This is the deck of a floor pedestal that carries an industrial robot. With the robot's turning axis as origin and x forward, the robot's cast foot covers x −370 to 302 and y ±252; M16 screws hold it at (260, 0) and (−130, ±210), reaching 22 mm below its sole, and the two rear ones pass through 25 mm locating sleeves that stand 4 mm into the deck. Underneath, four mild steel legs, 80 mm square tubes with their own vents, are centred at x 268 and −398, y ±258, with 80 mm rails between them against the deck, so the front screw cannot be reached from below. The robot weighs 272 kg and can tip the deck with 2,100 Nm in any direction. The hall is dusty and oily, and 1,500 are needed a year.

The three screws must find their threads in the deck itself, since a rail blocks the front one from below. Tipping about the line through two screws loads the third at 370 mm: 2,100 / 0.37 = 5.7 kN. A 25 mm plate gives the front screw 22 mm of M16 thread and the rear ones, under their sleeve seats, 18 mm.

I choose S235, which welds readily to the legs. The outline is a plain 758 × 608 mm rectangle with 8 mm corners, so a laser cuts it with little waste. It stands 6 mm outside the legs and carries the whole foot. The ledge is for the weld: the rails cover the legs' inner faces, so the legs are welded to the deck from outside, and a fillet with a 3 mm throat needs 4.2 mm. A 750 × 600 mm deck would leave it only 2 mm.

The threads are tapped through in a jig before welding. The two sleeve seats are milled: 25 H7, 4 mm deep, with a 0.5 mm lead. The deck has no holes over the legs, which have their own vents: the foot would leave such holes open, and dust and oil would run through them into the legs. Paint follows welding, with the threads and the sleeve seats masked, since the sleeves have only about 0.04 mm of play.

The model, in build123d:

```python
"""Pedestal top."""

import math
from collections import namedtuple
from build123d import *

PITCH = {3: 0.5, 4: 0.7, 5: 0.8, 6: 1, 8: 1.25, 10: 1.5, 12: 1.75, 16: 2}
NORMALS = {"+X": (1, 0, 0), "-X": (-1, 0, 0), "+Y": (0, 1, 0), "-Y": (0, -1, 0), "+Z": (0, 0, 1), "-Z": (0, 0, -1)}


def face_at(normal, x=0, y=0, z=0):
    """A work plane that looks along an axis. Its own axes are y, z on +X; -y, z on -X; x, z on -Y; -x, z on +Y; x, y on +Z; x, -y on -Z."""
    across = {"+X": "+Y", "-X": "-Y", "+Y": "-X"}.get(normal, "+X")
    return Plane((x, y, z), NORMALS[across], NORMALS[normal])


def moved(plane, u=0, v=0, w=0):
    return Plane(plane.from_local_coords((u, v, w)), plane.x_dir, plane.z_dir)


def oblong(u0, u1, v0, v1, radius):
    return [(u0, v0, radius), (u1, v0, radius), (u1, v1, radius), (u0, v1, radius)]


def outline(corners, plane=Plane.XY):
    """A face through corners (u, v) or (u, v, radius)."""
    points, marks = [Vector(*c[:2]) for c in corners], []
    for k, (corner, p) in enumerate(zip(corners, points)):
        a, b = (points[k - 1] - p).normalized(), (points[(k + 1) % len(points)] - p).normalized()
        radius, half = (*corner, 0)[2], math.radians(a.get_angle(b)) / 2
        leg = radius / math.tan(half)
        marks.append((p + a * leg, p + (a + b).normalized() * (radius / math.sin(half) - radius), p + b * leg) if radius else (p,))
    edges = []
    for mark, following in zip(marks, marks[1:] + marks[:1]):
        edges += [Edge.make_three_point_arc(*mark)] if len(mark) == 3 else []
        edges += [Edge.make_line(mark[-1], following[0])] if (mark[-1] - following[0]).length > 1e-6 else []
    return plane * Face(Wire(edges))


def disc(diameter, plane=Plane.XY):
    return plane * Face(Wire.make_circle(diameter / 2))


def round_body(profile, plane=Plane.XY):
    """Corners (r, z) or (r, z, radius), revolved about the plane's normal."""
    return plane * Solid.revolve(outline(profile, Plane.XZ), 360, Axis.Z)


def prism(corners, z0, z1, plane=Plane.XY):
    return Solid.extrude(outline(corners, plane.offset(z0)), plane.z_dir * (z1 - z0))


Bore = namedtuple("Bore", "name at d depth rise cored lead", defaults=(0, 0, 0))  # cored: what is open already; lead: chamfer at the mouth
Holes = namedtuple("Holes", "name at spots d depth kind rise", defaults=("drilled", 0))  # drilled, pointed, flat, sunk, reamed, tapped, tapped through or fine


def pitch_of(holes):
    return {"tapped": PITCH.get(holes.d), "tapped through": PITCH.get(holes.d), "fine": 1.5}.get(holes.kind)


def drill_size(holes):
    """Diameter and depth of the drill's full width."""
    if pitch := pitch_of(holes):
        return round(holes.d - pitch, 2), holes.depth + 3 * pitch
    return (holes.d - 0.2, holes.depth + 1) if holes.kind == "reamed" else (holes.d, holes.depth)


def cut_by(feature):
    """The solids that a feature removes."""
    f = feature
    if isinstance(f, Holes) and f.kind == "sunk":
        return [round_body([(0, 0), (f.d / 2, 0), (0, -f.d / 2)], moved(f.at, *spot)) for spot in f.spots]
    if isinstance(f, Holes):
        d, depth = drill_size(f)
        tip = 0 if f.kind == "flat" else d / 2 * math.tan(math.radians(31 if f.kind == "pointed" else 20))
        pilot = [(d / 2, -f.depth), (d / 2, -depth)] if depth > f.depth else []
        return [round_body([(0, f.rise), (f.d / 2, f.rise), (f.d / 2, -f.depth), *pilot, (0, -depth - tip)], moved(f.at, *spot)) for spot in f.spots]
    if isinstance(f, Bore):
        r = f.d / 2
        mouth = [(r, -f.lead), (r + f.lead, 0), *[(r + f.lead, f.rise)] * (f.rise > 0)] if f.lead else [(r, f.rise)]
        return [round_body([(0, -f.depth), (r, -f.depth), *mouth, (0, f.rise)], f.at)]
    return [prism(f.corners, -f.depth, f.rise, f.at)]


def machine(features):
    if features:
        add([solid for feature in features for solid in cut_by(feature)], mode=Mode.SUBTRACT)


Plate = namedtuple("Plate", "thickness corners holes windows", defaults=((),))  # corners, or a diameter; holes: (diameter, spots)


def blank(plate):
    """A flat piece's face, with its holes and windows."""
    rim = outline(plate.corners) if isinstance(plate.corners, list) else disc(plate.corners)
    holes = [disc(d, moved(Plane.XY, *spot)) for d, spots in plate.holes for spot in spots] + [outline(w) for w in plate.windows]
    return Face(rim.outer_wire(), [h.outer_wire() for h in holes])


BASE_BOLTS = [(260, 0), (-130, 210), (-130, -210)]
PEDESTAL_X = (-444, 314)  # this and the width leave a 6 mm ledge outside the legs, for the weld
PEDESTAL_W = 608
PEDESTAL_TOP = Plate(25, oblong(*PEDESTAL_X, -PEDESTAL_W / 2, PEDESTAL_W / 2, 8), [])
PEDESTAL_FACE = face_at("+Z", z=PEDESTAL_TOP.thickness)
PEDESTAL_TOP_CUTS = [Holes("anchor bolts", PEDESTAL_FACE, BASE_BOLTS, 16, PEDESTAL_TOP.thickness, "tapped through"),
                     *[Bore("locating sleeve H7", moved(PEDESTAL_FACE, *spot), 25, 4, 0, 14, 0.5) for spot in BASE_BOLTS[1:]]]
plate = PEDESTAL_TOP
cuts = PEDESTAL_TOP_CUTS

with BuildPart() as piece:
    extrude(blank(plate), plate.thickness, dir=(0, 0, 1))
    machine(cuts)

result = piece.part
```
